Inside the door of a transport pod, 26 silicon wafers (300 x 0.775 mm, 128 g) must be held by their edges alone while a hoist jerks with twice their weight. From the door's centre on the floor of its recess, the closed wafers' centres lie 161.4 mm away, at 10 mm pitch from 120.4 mm below to 129.6 mm above; closing has to push each wafer 2.4 mm back and 1.75 mm up into fixed notches with 55 degree flanks, though the door bows 0.7 mm. The recess, 84 x 277 mm, has 4 mm studs 4.1 mm high at heights -120, -60, 0, 50 and 120 mm, and 8.4 mm wide windows 17 to 18.7 mm off its floor, in walls 139.4 mm above and below centre; the part should drain charge, come out for service and stand 70 C, at 20,000 a year.

At twice its weight, each end of a wafer carries 1.26 N and needs 1.26 x tan 55 = 1.8 N of push without friction. One pair of spring fingers per wafer, bent 2.5 mm, gives about 1.85 N (estimate). Where the door bows 0.7 mm only 1.3 N is left, and friction must do the rest; that is to be tested.

The fingers bend at each closing and stay bent in storage. I mould them in unfilled PEEK, which is tougher than the carbon-filled grade but insulates, so draining charge is missed. A finger is 4.5 mm wide and about 1.25 mm thick; 0.95 N x 30 mm / 1.17 mm3 gives 24 MPa.

The V in each pad reaches 3 mm below its middle. A resting wafer's lower face is 2.14 mm below, so the V catches it and lifts it.

Collars grip the studs by 0.2 mm. The middle one locates, and slots in the others allow for shrinkage. Two end hooks snap into the windows.

The part in build123d (millimetres):

```python
"""Wafer retainer, drawn in the door's frame: y up from the door's centre, z the depth behind the door's face. The recess's floor is at z = 7."""

from functools import cache
from math import cos, radians, sqrt, tan
from build123d import *

PLAY = 0.2
CUT = Mode.SUBTRACT
STANDING = (Align.CENTER, Align.CENTER, Align.MIN)
DATUM = -2  # SEMI E57: plane at the feet of the load port's pins
MID = DATUM + 166.5  # SEMI E62: height of the door's centre
FACE = -166  # SEMI E62: plane of the door's face
WAFER_D, WAFER_T, SLOTS, PITCH = 300, 0.775, 26, 10  # SEMI M1, E1.9
WAFER_Z = [DATUM + 44 + PITCH * k for k in range(SLOTS)]
BACKSTOP = 24
V_FOOT = 151
V_APEX = 152.5
V_ANGLE = 55
V_SLOPE = tan(radians(V_ANGLE))
V_RISE, V_SHORT = (V_APEX - V_FOOT) * V_SLOPE, WAFER_T / 2 / V_SLOPE  # height of the apex; how far the wafer's edge stops short of it
PUSH = (V_APEX - V_SHORT - WAFER_D / 2) / cos(radians(BACKSTOP))
SKIN = 3
FLOORS = [(45, 4), (91, 14)]  # half width and depth of the steps over the wafer recess
STUDS, STUD_D, STUD_H, STUD_GRIP = [(0, y) for y in (-120, -60, 0, 50, 120)], 4, 3.5, 0.2  # unevenly spaced, so that the retainer goes on one way only
HOOK_W, HOOK_Y, HOOK_TIP, HOOK_WINDOW = 8, 138, 140.2, (24, 25.7)  # the retainer snaps into two windows in the door's tongue
FINGER_T, FINGER_W, FINGER_PRELOAD, PAD_X, PAD_L, PAD_W = 1.5, 4.5, 2.5, 34, 8, 7


def finger_back():
    """The door side of a retainer finger, from the spine out to its pad: (x, depth)."""
    edge = sqrt((WAFER_D / 2) ** 2 - PAD_X**2)
    pad = lambda x: (x, PUSH - FACE - edge + (x - PAD_X) * PAD_X / edge - V_SHORT - FINGER_T + FINGER_PRELOAD)
    return [(0, FLOORS[0][1] + SKIN), (7, FLOORS[0][1] + SKIN), pad(PAD_X - PAD_L / 2), pad(PAD_X + PAD_L / 2)]


@cache
def make_retainer():
    back = finger_back()
    seat, (x0, z0), (x1, z1) = back[0][1], *back[2:]
    crest = z0 + FINGER_T + (PAD_W / 2 - 0.5) / V_SLOPE
    with BuildPart() as finger:
        with BuildSketch(Plane.XZ):
            Polygon(*back, (x1, z1 + FINGER_T), *[(x, z + FINGER_T) for x, z in back[2::-1]], align=None)
        extrude(amount=FINGER_W / 2, both=True)
        with BuildSketch(Plane.YZ.offset(x0)):
            flank = [(PAD_W / 2, z0), (PAD_W / 2, crest), (PAD_W / 2 - 0.5, crest)]
            Polygon(*flank, (0, z0 + FINGER_T), *[(-y, z) for y, z in flank[::-1]], align=None)
        extrude(amount=sqrt(PAD_L**2 + (z1 - z0) ** 2), dir=(PAD_L, 0, z1 - z0))
        mirror(about=Plane.YZ)
    with BuildPart() as retainer:
        with Locations((0, 0, seat)):
            Box(2 * back[1][0], 2 * HOOK_Y, FINGER_T, align=STANDING)
        with Locations(*[(0, z + V_RISE - MID) for z in WAFER_Z]):
            add(finger.part)
        top = HOOK_WINDOW[1] - PLAY
        with BuildSketch(Plane.YZ):
            Polygon((HOOK_Y - FINGER_T, seat), (HOOK_Y, seat), (HOOK_Y + 0.2, top - 3.4), (HOOK_TIP, top - 0.3), (HOOK_TIP, top), (HOOK_Y - 1.1, top), align=None)
            mirror(about=Plane.YZ)
        extrude(amount=HOOK_W / 2, both=True)
        for grow, height, mode in ((3.2, STUD_H, Mode.ADD), (-STUD_GRIP, STUD_H, CUT)):  # collars grip the studs: the middle one locates, the slots allow for unlike shrinkage
            with BuildSketch(Plane.XY.offset(seat)):
                for x, y in STUDS:
                    with Locations((x, y)):
                        SlotOverall(STUD_D + grow + (1.6 if y else 0.4), STUD_D + grow, rotation=90)
            extrude(amount=height, mode=mode)
    return retainer.part


result = make_retainer()
```
